We need the cover that closes the flywheel end of a sprag clutch and makes its wire cage turn with the outer race, yet slip at roughly 2 Nm when the sprags roll under load. Depths are from the floor of a recess in the race, 76.5 mm across, with the flywheel 1 mm above it. Below the floor is a 70 mm track with a 0.8 mm chamfer at its mouth. The sprags' ends are 2.6 mm deep and need some end play. The cage has ten straight upper bows of 1.5 mm wire, 36 degrees apart, with their undersides 1.7 mm deep and their outer sides 28.8 mm from the axis; the cover must snap under them. A 53.3 mm hub turns inside at up to 8,000 rpm relative to it and may not be touched. Oil is everywhere. Quantity: 30,000 a year.

A slipping grip calls for springs, and a cover calls for sheet, so one pressing serves as both. It is C45 strip, 0.6 mm thick, pressed soft to a 2.3 mm step, pierced and trimmed, then hardened to a spring temper, tumbled and phosphated.

The raised rim rests on the recess floor, 0.4 mm below the flywheel. Twelve notches with round ends cut it into six long flanges and six tabs. The flanges' step has 0.3 mm of play in the track. The tabs' step stands 0.1 mm proud of it and is squeezed in; whether the six slip at roughly 2 Nm is to be tested.

The flat ring below leaves the sprags 0.3 mm of end play. Ten catches reach 0.6 mm under the bows' wire. Ten lobes between the bows key the cage and end at 54 mm, 0.35 mm from the hub.

The part in FreeCAD (millimetres):

```python
"""Retainer. Z = 0 is the underside of its flat ring, 2.3 mm below the recess floor; +Z points to the flywheel."""

import FreeCAD as App
import Part
from FreeCAD import Vector
from math import asin, cos, degrees, radians, sin

track_d = 70
hub_d = 53.3
sheet, bend_r = 0.6, 0.8
flange_d, step = 75, 2.3
flange_play, tab_grip = 0.3, 0.1  # radial, in the outer track; the tabs spring back all of it
tabs, tab_d, tab_width = 6, 74, 7.4
notch_root_d, notch_r, notch_flare = 66.2, 1.2, 30
opening_d, lobes, lobe_tip_d, lobe_r = 58.4, 10, 54, 5
catch_r, barb = 2, 0.6  # a catch reaches under each bow of the cage
sprags = 2 * lobes  # one under each lobe and one under each upper bow of the cage
wire_d, bar_circle_r = 1.5, 28.4
bow_circle_r = bar_circle_r * cos(radians(180 / sprags))  # at the middle of a bow

origin, axis = Vector(0, 0, 0), Vector(0, 0, 1)


def radial(r, angle):
    return Vector(r * cos(radians(angle)), r * sin(radians(angle)), 0)


def section_arc(x, z, r, start, end):
    """An arc in the XZ plane about (x, z)."""
    points = [
        Vector(x + r * cos(radians(angle)), 0, z + r * sin(radians(angle)))
        for angle in (start, (start + end) / 2, end)
    ]
    return Part.Arc(*points).toShape()


def stepped_section(wall_r, outer_r):
    """Through the retainer: a flat ring, a step whose outside lies at wall_r, and a raised rim."""
    outer_bend_r = bend_r + sheet
    lower_x, lower_z = wall_r - outer_bend_r, outer_bend_r
    upper_x, upper_z = wall_r + bend_r, step - bend_r
    ring = Part.makePolygon([
        Vector(lower_x, 0, sheet),
        Vector(hub_d / 2, 0, sheet),
        Vector(hub_d / 2, 0, 0),
        Vector(lower_x, 0, 0),
    ])
    rim = Part.makePolygon([
        Vector(upper_x, 0, step),
        Vector(outer_r, 0, step),
        Vector(outer_r, 0, step + sheet),
        Vector(upper_x, 0, step + sheet),
    ])
    wire = Part.Wire([
        ring,
        section_arc(lower_x, lower_z, outer_bend_r, -90, 0),
        Part.makeLine(Vector(wall_r, 0, lower_z), Vector(wall_r, 0, upper_z)),
        section_arc(upper_x, upper_z, bend_r, 180, 90),
        rim,
        section_arc(upper_x, upper_z, outer_bend_r, 90, 180),
        Part.makeLine(Vector(wall_r - sheet, 0, upper_z), Vector(wall_r - sheet, 0, lower_z)),
        section_arc(lower_x, lower_z, bend_r, 0, -90),
    ])
    return Part.Face(wire)


notch_angle = degrees(asin((tab_width / 2 + notch_r) / (notch_root_d / 2 + notch_r)))  # from the middle of its tab


def retainer_form(flange_r, tab_r):
    """The sectors of the retainer as pressed: the steps of its tabs stand further out than those of its flanges,
    and grip the race."""
    tab = stepped_section(track_d / 2 + tab_grip, tab_r), -notch_angle, 2 * notch_angle
    flange = stepped_section(track_d / 2 - flange_play, flange_r), notch_angle, 360 / tabs - 2 * notch_angle
    sectors = []
    for section, start, arc in (tab, flange):
        sector = section.revolve(origin, axis, arc)
        for k in range(tabs):
            sectors.append(sector.rotated(origin, axis, start + k * 360 / tabs))
    return sectors


def notch_pair():
    """The notches beside the tab on +x: square to the tab, flared toward the flanges."""
    centre = radial(notch_root_d / 2 + notch_r, notch_angle)
    flared, middle, square = [centre + radial(notch_r, angle) for angle in (90 + notch_flare, 180, 270)]
    sides = Part.makePolygon(
        [flared, flared + radial(tab_width, notch_flare), square + radial(tab_width, 0), square]
    )
    root = Part.Arc(square, middle, flared).toShape()
    notch = Part.Face(Part.Wire([sides, root])).extrude(Vector(0, 0, step + sheet))
    return [notch, notch.mirror(origin, Vector(0, 1, 0))]


def lobed_opening():
    """The lobes reach between the bows of the cage and key it; the catches reach under the bows."""
    lobe = Part.makeCylinder(lobe_r, step + sheet, Vector(lobe_tip_d / 2 + lobe_r, 0, 0))
    catch = Part.makeCylinder(catch_r, step + sheet, Vector(bow_circle_r + wire_d / 2 - barb + catch_r, 0, 0))
    tools = []
    for k in range(lobes):
        tools.append(lobe.rotated(origin, axis, k * 360 / lobes))
        tools.append(catch.rotated(origin, axis, (k + 0.5) * 360 / lobes))
    return Part.makeCylinder(opening_d / 2, step + sheet).cut(tools)


sectors, opening = retainer_form(flange_d / 2, tab_d / 2), lobed_opening()
notches = [notch.rotated(origin, axis, k * 360 / tabs) for notch in notch_pair() for k in range(tabs)]

# once notched, the sectors meet only in the flat ring
sectors = [sector.cut(notches) for sector in sectors]
retainer = sectors[0].multiFuse(sectors[1:]).cut(opening)

result = retainer.removeSplitter()
Part.show(result)
```
